We need the screw that sets the volume of a pipette; 50,000 a year. Its lower end is the upper stop for the plunger.

Take the underside of the fixed nut as z = 0. The nut is 8 mm long, threaded 1/4-40 UNS (pitch 0.635 mm). At the largest volume the screw's lower end stands at z = -2.13. From there it moves down 11.43 mm in 18 turns, and must stop against the nut 0.13 mm past either end. For the upper end stop a bought clip is available: Ø11, 0.7 thick, for a Ø5 groove.

A dial hub turns the screw through a hexagon socket, 7.08 across flats, between z = 27.8 and 37.7. The screw slides in it. The plunger rod, Ø3, runs through the middle; its Ø5.4 head rests on the lower end with 5 N. The button's stem comes down to z = 47.5. Users may force the dial with 0.3 N·m at the end stops.

Position error here is volume error, so thread, stop face and guide bore are cut in one chucking. Brass C360 cuts cleanly and runs well on the rod. Starting from 7 mm hexagon bar gives the drive for nothing: only the lower part is turned down and threaded.

The hexagon starts 21.7 mm from the lower end, and its shoulder is the lower end stop on the nut. A relief of Ø5.4, 1.5 mm wide, lets the thread run out before it. The clip's groove lies 1.25 mm above the lower end and gives the other stop.

At 46 mm long, the screw still has about 4 mm of hexagon in the socket at the smallest volume, and stays clear of the stem at the largest.

The bore is 3.1 mm for the lower 17 mm, to guide the rod, and 3.5 mm above. At the relief, 0.3 N·m gives 300/25.5 = 12 MPa in shear.

CAD program (CadQuery, mm):

```python
"""Volume screw, drawn with its lower end at z = 0, not the nut's underside.

PLATFORM, NUT_Z and SCREW_Z are heights above the lower rim of the pipette's handle.
"""

import math

import cadquery as cq

THREAD = 6.35
PITCH = 0.635
TURNS = 18
OVERRUN = 0.2
SETTING = TURNS * PITCH
OVER = OVERRUN * PITCH
PLATFORM = 55
NUT_L = 8
NUT_LEAD = 2.5
HEX, SCREW_LENGTH, SCREW_TAIL, RELIEF_D, RELIEF_W = 7, 46, 2, 5.4, 1.5
CLIP_GROOVE_D = 5
CLIP_GROOVE_W = 0.75
GUIDE_D = 3.1
GUIDE_L = 17
CLEAR_D = 3.5
NUT_Z = PLATFORM + NUT_LEAD - NUT_L
SCREW_Z = NUT_Z - SCREW_TAIL - OVER
HEX_FROM = NUT_Z + NUT_L + SETTING + OVER - SCREW_Z


def spin(points):
    """Revolves a profile of (radius, height) about Z."""
    return cq.Workplane("XZ").polyline(points).close().revolve(360, (0, 0, 0), (0, 1, 0))


r, groove = THREAD / 2, SCREW_TAIL - CLIP_GROOVE_W
screw = spin([(GUIDE_D / 2, 0), (r - 0.4, 0), (r, 0.4), (r, groove), (CLIP_GROOVE_D / 2, groove), (CLIP_GROOVE_D / 2, SCREW_TAIL), (r, SCREW_TAIL),
              (r, HEX_FROM - RELIEF_W), (RELIEF_D / 2, HEX_FROM - RELIEF_W), (RELIEF_D / 2, HEX_FROM), (HEX, HEX_FROM), (HEX, SCREW_LENGTH - HEX / 2 - 0.2),
              (HEX / 2 - 0.2, SCREW_LENGTH), (CLEAR_D / 2, SCREW_LENGTH), (CLEAR_D / 2, GUIDE_L + 0.1), (GUIDE_D / 2, GUIDE_L)])
screw = screw.intersect(cq.Workplane("XY").polygon(6, HEX / math.cos(math.pi / 6)).extrude(SCREW_LENGTH))

result = screw
```
